Design the lower body of a gold pocket make-up case, 300,000 a year, for -10 to 45 °C and 1 m drops. From the foot's centre, z up and lid hinge at +x, it carries a 74.8 mm deck, 1.5 mm thick with its top at z 18.5; a refill with a flat bottom, 48 mm across, at z 2, which a thumb pushes out from below; a half-ring weight opposite the hinge, 3 wide, 6 high, mean radius 27.4; and a button at -x, 13.8 x 6 mm, centred at z 11.7, whose wings have their undersides at z 13.2, 18.2 mm across, and whose shoulders, 16.2 mm across, stop at x -34.8.

Two pins along y at x 35.5, z 13.3 have 1.3 mm knurls from 8.6 to 11 mm either side of centre, each loaded with 90 N, and hold a 16.7 mm wide lid knuckle; at 105 degrees its two 5.3 mm heels, at y ±5.45, must stop level at z 14.6 under 170 N together. The lid above is 79.4 mm across, and a label goes underneath.

The shell carries the lid's hinge and the button yet shows as a plain gold bowl, so I injection mould it in ABS and metallise it. The wall, 2 mm thick and growing to 2.8 mm just under the deck, flares to 78 mm near the top, so the outside up to there draws from one cavity.

The deck lands on a 1.3 mm ledge at z 17, wide enough for an ultrasonic weld. A 46 mm hole lets the thumb through and leaves floor for the refill to stand on. A shallow recess round it takes the label and hides the gate.

The hinge notch is 17 mm wide. Its pin bores are 1.22 mm, so the 1.3 mm knurls bite; further out they open to 2 mm, because the bowl thins the wall there and should carry nothing. Two windows in the notch's back wall, with their tops at z 14.6, catch the heels.

For the button there is a window with 0.15 mm play all round, jambs that stop its shoulders, and two rails with tops at z 13.1. Two lugs locate the weight's ends. Side cores form the window, pin holes and heel windows.

The part in FreeCAD (millimetres):

```python
"""Base shell."""

import FreeCAD as App
import Part
from FreeCAD import Vector
from math import radians, sqrt, tan

DRAFT = 1
SLOPE = tan(radians(DRAFT))
BASE_R, BASE_H, BASE_WALL, BASE_EDGE = 39, 18.5, 2, 1.5
BOWL_R, BOWL_Z = 15.5, 14.2
PUSH_HOLE_R = 23  # a thumb pushes the refill out here
LABEL_R, LABEL_DEPTH = 27.5, 0.3  # a recess inside the foot takes the label and the gate
DECK_R, DECK_T, DECK_PLAY = 37.4, 1.5, 0.1
DECK_Z = BASE_H - DECK_T
LEDGE_R = 36.2
WEIGHT_R = 27.4
WEIGHT_T = 3
HINGE_X, HINGE_Z = 35.5, 13.3
NOTCH_X, NOTCH_W, NOTCH_WALL, NOTCH_CORNER = 32.6, 17, 1.8, 0.5
BOSS_X = 33.7
ENTRY_D = 2
KNURL_Y = 11
BORE_D, ENTRY_Y = 1.22, 11.8  # further out, where the bowl thins the wall, the pin's plain end stands clear
HEEL_Y = 5.45
HEEL_W = 5.3
HEEL_RISE = 1.3
WINDOW_W, WINDOW_H = HEEL_W + 0.5, 5.6
BUTTON_W = 13.8
BUTTON_Z = 8.7
BUTTON_H = 6
BUTTON_PLAY = 0.15
JAMB_X = -34.8
JAMB_T = 1.2
RAIL_L = 7
RAIL_T = 1
RAIL_PLAY = 0.1
RAIL_PITCH = BUTTON_W + 2 * (BUTTON_PLAY + JAMB_T) + RAIL_T
WING_Z = 13.2
BUTTON_TOP = BUTTON_Z + BUTTON_H

X_AXIS, Y_AXIS, Z_AXIS = Vector(1, 0, 0), Vector(0, 1, 0), Vector(0, 0, 1)


def rectangle(width, height, z):
    x, y = width / 2, height / 2
    return Part.makePolygon([
        Vector(-x, -y, z), Vector(x, -y, z), Vector(x, y, z), Vector(-x, y, z), Vector(-x, -y, z),
    ])


def rounded_rectangle(x, z, length, width, corner):
    dx, dy = length / 2 - corner, width / 2 - corner
    arcs = [
        Part.makeCircle(corner, Vector(x + i * dx, j * dy, z), Z_AXIS, angle, angle + 90)
        for i, j, angle in ((1, 1, 0), (-1, 1, 90), (-1, -1, 180), (1, -1, 270))
    ]
    edges = []
    for arc, following in zip(arcs, arcs[1:] + arcs[:1]):
        start = arc.valueAt(arc.LastParameter)
        end = following.valueAt(following.FirstParameter)
        edges += [arc, Part.makeLine(start, end)]
    return Part.Wire(edges)


def drafted_block(origin, width, height, depth, draft=DRAFT, rotation=App.Rotation()):
    """A block that widens by the draft on every side, away from its plane."""
    spread = 2 * abs(depth) * tan(radians(draft))
    block = Part.makeLoft(
        [rectangle(width, height, 0), rectangle(width + spread, height + spread, depth)], True, True
    )
    block.Placement = App.Placement(origin, rotation)
    return block


def heel_window(y):
    origin = Vector(NOTCH_X - NOTCH_WALL - 0.3, y, HINGE_Z + HEEL_RISE - WINDOW_H / 2)
    rotation = App.Rotation(Y_AXIS, Z_AXIS, X_AXIS, "ZXY")
    return drafted_block(origin, WINDOW_W, WINDOW_H, NOTCH_WALL + 1, rotation=rotation)


def both_sides(shape):
    return shape.fuse(shape.mirror(Vector(0, 0, 0), Y_AXIS))


def arc_about(middle, start, end):
    outward = ((start + end) * 0.5 - middle).normalize()
    return Part.Arc(start, middle + outward * (start - middle).Length, end).toShape()


centre = BASE_R - BOWL_R - (DECK_Z - BOWL_Z) * SLOPE
inner = BOWL_R - BASE_WALL
bowl_centre = Vector(centre, 0, BOWL_Z)

foot = Vector(centre + sqrt(BOWL_R**2 - BOWL_Z**2), 0, 0)
bowl_top = Vector(centre + BOWL_R, 0, BOWL_Z)
edge_foot = Vector(BASE_R, 0, DECK_Z)
edge_top = Vector(BASE_R - BASE_EDGE, 0, BASE_H)
profile = Part.makePolygon([edge_top, Vector(0, 0, BASE_H), Vector(0, 0, 0), foot]).Edges + [
    arc_about(bowl_centre, foot, bowl_top),
    Part.makeLine(bowl_top, edge_foot),
    arc_about(Vector(BASE_R - BASE_EDGE, 0, DECK_Z), edge_foot, edge_top),
]
shell = Part.Face(Part.Wire(profile)).revolve(Vector(0, 0, 0), Z_AXIS, 360)

# the room inside
floor = Vector(centre + sqrt(inner**2 - (BOWL_Z - BASE_WALL) ** 2), 0, BASE_WALL)
knee = Vector(LEDGE_R - 0.15, 0, BOWL_Z - sqrt(inner**2 - (LEDGE_R - 0.15 - centre) ** 2))
profile = Part.makePolygon([
    knee,
    Vector(LEDGE_R, 0, DECK_Z),
    Vector(DECK_R + DECK_PLAY, 0, DECK_Z),
    Vector(DECK_R + DECK_PLAY, 0, BASE_H),
    Vector(0, 0, BASE_H),
    Vector(0, 0, 0),
    Vector(LABEL_R + LABEL_DEPTH, 0, 0),
    Vector(LABEL_R, 0, LABEL_DEPTH),
    Vector(PUSH_HOLE_R + 0.4, 0, LABEL_DEPTH),
    Vector(PUSH_HOLE_R, 0, LABEL_DEPTH + 0.4),
    Vector(PUSH_HOLE_R, 0, BASE_WALL),
    floor,
]).Edges + [arc_about(bowl_centre, floor, knee)]
room = Part.Face(Part.Wire(profile)).revolve(Vector(0, 0, 0), Z_AXIS, 360)

# walls of the hinge notch and the pins' bosses
notch_walls = drafted_block(
    Vector(NOTCH_X - NOTCH_WALL + 6, 0, DECK_Z), 12, NOTCH_W + 2 * NOTCH_WALL, -DECK_Z
)
bosses = drafted_block(Vector(BOSS_X + 6, 0, DECK_Z), 12, 40, -DECK_Z)

# rails under the button's wings
rails = [
    drafted_block(Vector(JAMB_X, y, WING_Z - RAIL_PLAY), RAIL_L, RAIL_T, -WING_Z, DRAFT / 2)
    for y in (RAIL_PITCH / 2, -RAIL_PITCH / 2)
]

# jambs for its shoulders
jambs = both_sides(Part.makeBox(
    4, JAMB_T, BUTTON_TOP, Vector(JAMB_X - 4, BUTTON_W / 2 + BUTTON_PLAY, 0)
))

# lugs at the weight's ends
lugs = both_sides(Part.makeBox(
    RAIL_T, WEIGHT_T + 2, 2, Vector(0.3, WEIGHT_R + 1 - (WEIGHT_T + 2) / 2, BASE_WALL)
))

for solid in (notch_walls, bosses, *rails, jambs, lugs):
    room = room.cut(solid)
shell = shell.cut(room)

# hinge notch
spread = DECK_Z * SLOPE
notch_top = rounded_rectangle(NOTCH_X + 6, DECK_Z, 12, NOTCH_W, NOTCH_CORNER)
notch_foot = rounded_rectangle(
    NOTCH_X + 6, 0, 12 + 2 * spread, NOTCH_W + 2 * spread, NOTCH_CORNER + spread
)
shell = shell.cut(Part.makeLoft([notch_top, notch_foot], True, True))
shell = shell.cut(Part.Face(notch_top).extrude(Vector(0, 0, DECK_T)))
for y in (HEEL_Y, -HEEL_Y):
    shell = shell.cut(heel_window(y))

# the pins' bores, with a cone from each entry hole
profile = Part.makePolygon([
    Vector(HINGE_X + r, y, HINGE_Z)
    for r, y in (
        (0, 0), (BORE_D / 2, 0), (BORE_D / 2, KNURL_Y),
        (ENTRY_D / 2, ENTRY_Y), (ENTRY_D / 2, BASE_R), (0, BASE_R), (0, 0),
    )
])
bores = both_sides(Part.Face(profile).revolve(Vector(HINGE_X, 0, HINGE_Z), Y_AXIS, 360))
shell = shell.cut(bores)

# button window
button_window = Part.makeBox(
    6,
    BUTTON_W + 2 * BUTTON_PLAY,
    BUTTON_H + 2 * BUTTON_PLAY,
    Vector(JAMB_X - 6, -BUTTON_W / 2 - BUTTON_PLAY, BUTTON_Z - BUTTON_PLAY),
)
shell = shell.cut(button_window)

result = shell.removeSplitter()
Part.show(result)
```
